Under the 8.5 mm head of an M5 bolt, this piece pinches a 1.2 mm gear cable against an aluminium lever. The cable lies in a groove 0.7 mm deep whose centre passes 3.4 mm from the bolt's axis; the lever also has a hole 3 mm across and 3.5 mm deep, 6.6 mm from that axis. Tightening to 5 N·m presses with about 5 kN, and the cable must not be dragged sideways as the bolt turns or slip later at 160 N. It sits in the open, in rain and salt; 100,000 a year.

A plain washer would turn with the bolt and pull the cable out of line, so this one has a tooth that drops into the lever's hole. The tooth is 1.8 mm wide and reaches 3 mm down, which leaves 0.5 mm under it when the washer lies flat. It sits 6.9 mm from the axis and has play all round in the 3 mm hole, so the washer can tilt onto the cable.

The disc is 10 mm across, so it covers the cable at 3.4 mm. The cable stands 0.5 mm out of its groove and is squeezed before the washer can lie flat on the lever. With a 5.3 mm hole the rim is 2.35 mm wide, ample for piercing 1 mm strip. I use 304 stainless: pierced, bent and parted in one progressive die, then tumbled so that no burr cuts the strands.

CAD program (FreeCAD, mm):

```python
"""Cable washer."""

import math

import FreeCAD as App
import Part
from FreeCAD import Vector

BEND_R = 1
WASHER_T = 1
WASHER_BORE = 5.3
CABLE_WASHER_D = 10
TOOTH_AT = 6.9
TOOTH_W = 1.8
TOOTH_L = 3

root, tooth = CABLE_WASHER_D / 2 - 1, TOOTH_AT - WASHER_T / 2


def point(y, z):
    return Vector(-TOOTH_W / 2, y, z)


def bend(r):
    """Quarter arc about the bend's centre, from the tooth up to the washer."""
    y, z = tooth - BEND_R, -BEND_R
    mid = r * math.sqrt(0.5)
    return Part.Arc(point(y + r, z), point(y + mid, z + mid), point(y, z + r)).toShape()


inner = bend(BEND_R)
outer = bend(BEND_R + WASHER_T)
down = Part.makePolygon([
    point(tooth, -BEND_R),
    point(tooth, -TOOTH_L),
    point(tooth + WASHER_T, -TOOTH_L),
    point(tooth + WASHER_T, -BEND_R),
])
back = Part.makePolygon([
    point(tooth - BEND_R, WASHER_T),
    point(root, WASHER_T),
    point(root, 0),
    point(tooth - BEND_R, 0),
])
profile = Part.Wire([inner] + down.Edges + [outer] + back.Edges)
side = Part.Face(profile).extrude(Vector(TOOTH_W, 0, 0))

washer = (
    Part.makeCylinder(CABLE_WASHER_D / 2, WASHER_T)
    .cut(Part.makeCylinder(WASHER_BORE / 2, WASHER_T))
    .fuse(side)
    .removeSplitter()
)

result = washer
Part.show(result)
```
